The middle layer of a small servo's body is 40 x 20 mm in plan and 14.7 mm high, is seen from outside, and has to carry off about 3 W from the motor. Measured from the centre of its lower face, a motor 17 mm in diameter stands at x = 9.65 mm through the full height, four 2 mm screws pass at 35 x 15 mm, and a sensor with its fixings, 11 mm long and 17 mm wide, hangs at x = -10.1 mm beside loose wiring. The plastic layers above and below each locate by lips 0.7 mm high, 38.2 x 18.2 mm over their outer faces, and a 6 mm wide rubber strain relief at the -x end reaches 0.8 mm above the lower face; 96,000 are needed a year.

Heat and a good visible surface both point to aluminium, and everything inside runs straight through, so I make it as a slice of 6063 extrusion, anodised. The die gives the outline, the 1.3 mm walls, the motor's cradle and small beads that mark off the screw channels, all at no cost per piece.

An extruded bore is not true enough to slide on a motor. The cradle is therefore extruded at 16.7 mm and bored to 17.05 mm, which leaves a gap of only 0.025 mm for heat to cross over some 70% of the motor's girth. The wall beside the motor is then 1.48 mm, and 1.23 mm under the grooves.

Each face gets a rebate 0.8 mm deep with a 0.8 mm rim, which gives the lips 0.1 mm of play on every side. A 6 mm notch through the lower rim takes the top of the strain relief. Six grooves a side, 1 mm wide and 0.25 mm deep, are milled outside.

The model, in CadQuery:

```python
"""Centre case."""

import math
import cadquery as cq


class Teeth:
    def __init__(self, module, count, shift, backlash):
        self.module, self.count, self.shift = module, count, shift
        self.backlash = backlash  # what comes off each tooth, mostly the wheels'


LENGTH, WIDTH, CORNER = 40, 20, 1.5
CASE_H = 14.7
SCREW_X, SCREW_Y = 35, 15  # case screw pattern
SCREW_CLEAR = 2.2
MOTOR_TEETH, WHEEL_1 = Teeth(0.3, 10, 0.4, 0.01), Teeth(0.3, 50, -0.4, 0.06)
PINION_3, OUT_TEETH = Teeth(0.5, 11, 0.4, 0.01), Teeth(0.5, 32, -0.4, 0.03)
X_OUT = -10.1
X_MID = X_OUT + OUT_TEETH.module * (OUT_TEETH.count + PINION_3.count) / 2
X_MOTOR = X_MID + WHEEL_1.module * (WHEEL_1.count + MOTOR_TEETH.count) / 2
CASE_WALL, REBATE_RIM, REBATE_DEEP = 1.3, 0.8, 0.8
GROOVES, GROOVE_PITCH, GROOVE_W, GROOVE_DEEP, GROOVE_FIRST = 6, 2.2, 1, 0.25, 1.95
CRADLE_D, CRADLE_RAW, CRADLE_WALL, CRADLE_OPEN, BEAD_R, BEAD_OFF = 17.05, 16.7, 1.3, 14.8, 0.8, 1.9
NOTCH_W = 6
UP = (True, True, False)


def case_rooms():
    # The hollows of the extruded section: motor cradle, room for the electrics and four screw channels
    inner_l, inner_w = LENGTH - 2 * CASE_WALL, WIDTH - 2 * CASE_WALL
    electrics = (
        cq.Workplane("XY")
        .center((X_MOTOR - inner_l / 2) / 2, 0)
        .box(X_MOTOR + inner_l / 2, inner_w, CASE_H, centered=UP)
        .edges("|Z").edges("<X").fillet(SCREW_CLEAR / 2)
        .cut(cq.Workplane("XY").center(X_MOTOR, 0).circle(CRADLE_D / 2 + CRADLE_WALL).extrude(CASE_H))
        .edges("|Z").edges(">X").fillet(1)
    )
    cradle = (
        cq.Workplane("XY")
        .center((CRADLE_OPEN + inner_l / 2) / 2, 0)
        .box(inner_l / 2 - CRADLE_OPEN, inner_w, CASE_H, centered=UP)
        .edges("|Z").fillet(SCREW_CLEAR / 2)
        .union(cq.Workplane("XY").center(X_MOTOR, 0).circle(CRADLE_RAW / 2).extrude(CASE_H))
        .edges("|Z")
        .filter(
            lambda e: abs(e.Center().x - CRADLE_OPEN) < 1e-3
            and abs(math.hypot(e.Center().x - X_MOTOR, e.Center().y) - CRADLE_RAW / 2) < 1e-3
        )
        .fillet(0.3)
    )
    end_beads = (
        cq.Workplane("XY")
        .rarray(inner_l, SCREW_Y - 2 * BEAD_OFF, 2, 2)
        .circle(BEAD_R)
        .extrude(CASE_H)
    )
    side_beads = (
        cq.Workplane("XY")
        .pushPoints([(BEAD_OFF - SCREW_X / 2, side * inner_w / 2) for side in (-1, 1)])
        .circle(BEAD_R)
        .extrude(CASE_H)
    )
    return electrics.union(cradle).cut(end_beads).cut(side_beads)


case = (
    cq.Workplane("XY")
    .box(LENGTH, WIDTH, CASE_H, centered=UP)
    .edges("|Z").fillet(CORNER)
    .cut(case_rooms())
)

# the cradle is bored to slide on the motor
case = case.cut(cq.Workplane("XY").center(X_MOTOR, 0).circle(CRADLE_D / 2).extrude(CASE_H))

# a rebate for the lips in each face
rebate = (
    cq.Workplane("XY")
    .box(LENGTH - 2 * REBATE_RIM, WIDTH - 2 * REBATE_RIM, REBATE_DEEP, centered=UP)
    .edges("|Z").fillet(CORNER)
)
case = case.cut(rebate).cut(rebate.translate((0, 0, CASE_H - REBATE_DEEP)))

grooves = (
    cq.Workplane("XY")
    .pushPoints([(0, side * WIDTH / 2, GROOVE_FIRST + k * GROOVE_PITCH) for side in (-1, 1) for k in range(GROOVES)])
    .box(LENGTH, 2 * GROOVE_DEEP, GROOVE_W)
)
case = case.cut(grooves)

# notch for the strain relief
case = case.cut(
    cq.Workplane("XY").center(-LENGTH / 2, 0).box(4 * CASE_WALL, NOTCH_W, REBATE_DEEP, centered=UP)
)

result = case
```
